This part closes the rear of an 80 mm square servo motor over its encoder, against dust and water jets, near 100 °C; 20,000 are needed a year. From the face it sits on and the motor's axis, it meets a 73.97 mm spigot 3.5 mm high, with a 1 mm O-ring on a 72.64 mm root, and four M3 threads at radius 41.3 mm, 59 degrees anticlockwise from horizontal, seen from behind, and every 90; it must clear 7 mm screw heads 5.2 mm high at radius 42 mm, 31 degrees and every 90, and encoder screws reaching 10.2 mm. On top, 40.3 mm above the axis and centred 6.3 mm behind the face, stands a cable outlet with a 25 x 12 mm foot, a 5.3 mm lead and two M2 screws 18.4 mm apart that reach 4.4 mm in, while a hex key needs 4 mm of radius round mounting bolts 31.8 mm from both centre lines.

It carries no shaft load, so a moulding in flame-retardant PA6-GF30 does, and it bears the heat. It is 13.5 mm long with a 2.2 mm roof, so the room is 11.3 mm deep and clears the encoder's screws by 1.1 mm.

The 74.2 mm mouth, with its draft, leaves 0.76 mm over the groove's root, which squeezes the O-ring by 24 %. Notches 5.5 mm deep take the neighbouring screw heads. The cover's own screws sit in 6 mm counterbores.

The sides have draft, so the outlet gets a flat pad 0.3 mm proud of the square. One slide forms the pad and its three holes. Screws would soon strip M2 threads in plastic, so two threaded inserts go into blind holes 5.3 mm deep, backed by bosses that keep the wall closed. Cored holes thin the heavy corners, and the corners follow the motor's relief to leave the bolts free.

The model, in FreeCAD:

```python
"""Rear cover. z runs rearward along the motor's axis from the face that the cover sits on, and y is up."""

import math
import FreeCAD as App
import Part
from FreeCAD import Vector

FRAME = 80
CLEARANCE = {2: 2.4, 2.5: 2.9, 3: 3.4, 4: 4.5}
DRAFT = 1
RELIEF, EDGE_R = 26.3, 3.5  # the corners are cut back for the mounting bolts
HOUSING_AT, HOUSING_L = 10, 89
REAR_BORE = 74
TIE_R = 42
TIE_ANGLE = 31
SHIELD_AT, SHIELD_T = HOUSING_AT + HOUSING_L, 5
SPIGOT_L = 3.5
COVER_AT, COVER_L, COVER_RELIEF_R, COVER_EDGE = SHIELD_AT + SHIELD_T, 13.5, 8, 1
COVER_WALL, COVER_PLAY, COVER_CORE = 2.2, 0.2, 4.6
COVER_PIN, COVER_PIN_R, COVER_PIN_ANGLE = 2.8, 39.8, 22  # coring
HEAD_ROOM_R, HEAD_ROOM_L = 3.9, 5.5
COVER_SCREW_R, COVER_SCREW_ANGLE, COVER_SCREW_SEAT, COVER_SCREW_BORE = 41.3, 59, 5.5, 6
COVER_PAD = 0.3
INSERT_D = 3
INSERT_HOLE_L = 5.3
INSERT_BOSS_W, INSERT_BOSS_L, INSERT_BOSS_IN, INSERT_BOSS_AT = 5.6, 5, 33.5, SPIGOT_L + 0.3
ENCODER_OUTLET_AT = COVER_AT + 6.3
OUTLET_W = 13
OUTLET_L = 12
EAR_SPAN = 25
EAR_L = 8
OUTLET_SCREWS = 18.4
ENCODER_LEAD_HOLE = 5.6

X, Y, Z = Vector(1, 0, 0), Vector(0, 1, 0), Vector(0, 0, 1)
ORIGIN = Vector(0, 0, 0)


def spot(radius, angle):
    return radius * math.cos(math.radians(angle)), radius * math.sin(math.radians(angle))


def spots(radius, count, angle=0):
    return [spot(radius, angle + k * 360 / count) for k in range(count)]


def turned(x, y, angle):
    c, s = spot(1, angle)
    return x * c - y * s, x * s + y * c


def lean(depth, angle=DRAFT):
    return depth * math.tan(math.radians(angle))


def outline(corners, z=0):
    """A closed outline through corners (x, y) or (x, y, radius)."""
    points = [Vector(c[0], c[1], z) for c in corners]
    bends = []  # start, middle and end of each corner's arc
    for i, corner in enumerate(corners):
        p = points[i]
        if len(corner) < 3:
            bends.append((p, None, p))
            continue
        radius = corner[2]
        u = (points[i - 1] - p).normalize()
        v = (points[(i + 1) % len(points)] - p).normalize()
        half = u.getAngle(v) / 2
        reach = radius / math.tan(half)
        middle = p + (u + v).normalize() * (radius / math.sin(half) - radius)
        bends.append((p + u * reach, middle, p + v * reach))
    edges = []
    for i, (start, middle, end) in enumerate(bends):
        if middle is not None:
            edges.append(Part.Arc(start, middle, end).toShape())
        edges.append(Part.LineSegment(end, bends[(i + 1) % len(bends)][0]).toShape())
    return Part.Wire(edges)


def half_section(corners):
    """An outline of (radius, z), to revolve about z."""
    return Part.Face(outline(corners).rotated(ORIGIN, X, 90))


def frame_corners(relief_r, inset=0):
    """The square with relieved corners that housing, shields and cover share."""
    h, relief = FRAME / 2 - inset, RELIEF - inset
    corners = []
    for side in range(4):
        row = [(h, -relief, EDGE_R - inset), (h, relief, EDGE_R - inset), (relief, relief, relief_r + inset)]
        corners += [(*turned(x, y, 90 * side), r) for x, y, r in row]
    return corners


def rounded_rectangle(width, length, radius, x=0, y=0, inset=0):
    """Corners of a rectangle about (x, y)."""
    w, l, r = width / 2 - inset, length / 2 - inset, radius - inset
    return [(x - w, y - l, r), (x + w, y - l, r), (x + w, y + l, r), (x - w, y + l, r)]


def outlet_foot(depth):
    """The outlet's seat, from the cover's top downward."""
    body, ears = [
        Part.Face(outline(rounded_rectangle(w, l, 2.2)).rotated(ORIGIN, X, 90).translated(COVER_TOP)).extrude(Y * -depth)
        for w, l in ((OUTLET_W, OUTLET_L), (EAR_SPAN, EAR_L))
    ]
    return body.fuse(ears).removeSplitter()


COVER_CORES = spots(TIE_R - 0.5, 4, TIE_ANGLE)
COVER_TOP = Vector(0, FRAME / 2 + COVER_PAD, ENCODER_OUTLET_AT - COVER_AT)


def head_rooms():
    """Notches in the cover for the heads of the rear shield's screws."""
    x, y = spot(TIE_R, TIE_ANGLE)
    size, at = 4 * HEAD_ROOM_R, (x + HEAD_ROOM_R, y + HEAD_ROOM_R)
    notch = Part.makeLoft([
        outline(rounded_rectangle(size, size, HEAD_ROOM_R, *at)),
        outline(rounded_rectangle(size, size, HEAD_ROOM_R, *at, inset=lean(HEAD_ROOM_L)), HEAD_ROOM_L),
    ], True, True)
    return [notch.rotated(ORIGIN, Z, 90 * k) for k in range(4)]


room, mouth = COVER_L - COVER_WALL, (REAR_BORE + COVER_PLAY) / 2
cover = Part.makeLoft([
    outline(frame_corners(COVER_RELIEF_R)),
    outline(frame_corners(COVER_RELIEF_R, lean(COVER_L, 1.5 * DRAFT)), COVER_L),
], True, True)
cover = cover.makeFillet(COVER_EDGE, [e for e in cover.Edges if e.CenterOfMass.z > COVER_L - 0.01])
cover = cover.fuse(outlet_foot(2 * COVER_PAD + 0.4)).removeSplitter()
bore = half_section([(0, 0), (mouth + 0.3, 0), (mouth, 0.3), (mouth - lean(room), room, 1.2), (0, room)])
cover = cover.cut(bore.revolve(ORIGIN, Z, 360))
cover = cover.cut(head_rooms())

# Coring behind the notches, and the cover's own screw holes
core_l = room - HEAD_ROOM_L
cover = cover.cut([
    Part.makeCone(COVER_CORE / 2, COVER_CORE / 2 - lean(core_l), core_l, Vector(x, y, HEAD_ROOM_L))
    for x, y in COVER_CORES
])
cover = cover.cut([
    Part.makeCone(COVER_PIN / 2, COVER_PIN / 2 - lean(room), room, Vector(x, y, 0))
    for side in (-1, 1) for x, y in spots(COVER_PIN_R, 4, side * COVER_PIN_ANGLE)
])
screws = spots(COVER_SCREW_R, 4, COVER_SCREW_ANGLE)
cover = cover.cut([
    Part.makeCone(COVER_SCREW_BORE / 2, COVER_SCREW_BORE / 2 + lean(COVER_L), COVER_L, Vector(x, y, COVER_SCREW_SEAT))
    for x, y in screws
])
cover = cover.cut([
    Part.makeCone(CLEARANCE[3] / 2 + lean(COVER_SCREW_SEAT), CLEARANCE[3] / 2, COVER_SCREW_SEAT, Vector(x, y, 0))
    for x, y in screws
])
lead_r = ENCODER_LEAD_HOLE / 2 + 0.1
cover = cover.cut(Part.makeCone(lead_r, lead_r - lean(8), 8, COVER_TOP, -Y))

# Bosses keep the inserts' holes blind
boss_top = room + COVER_WALL / 2
bosses = []
for x in (-OUTLET_SCREWS / 2, OUTLET_SCREWS / 2):
    boss = (INSERT_BOSS_W, INSERT_BOSS_L, 1.5, x, INSERT_BOSS_IN + INSERT_BOSS_L / 2)
    bosses.append(Part.makeLoft([
        outline(rounded_rectangle(*boss, inset=lean(boss_top - INSERT_BOSS_AT)), INSERT_BOSS_AT),
        outline(rounded_rectangle(*boss), boss_top),
    ], True, True))
cover = cover.fuse(bosses).removeSplitter()
cover = cover.cut([
    Part.makeCylinder(INSERT_D / 2, INSERT_HOLE_L, COVER_TOP + X * x, -Y)
    for x in (-OUTLET_SCREWS / 2, OUTLET_SCREWS / 2)
])

result = cover.removeSplitter()
Part.show(result)
```
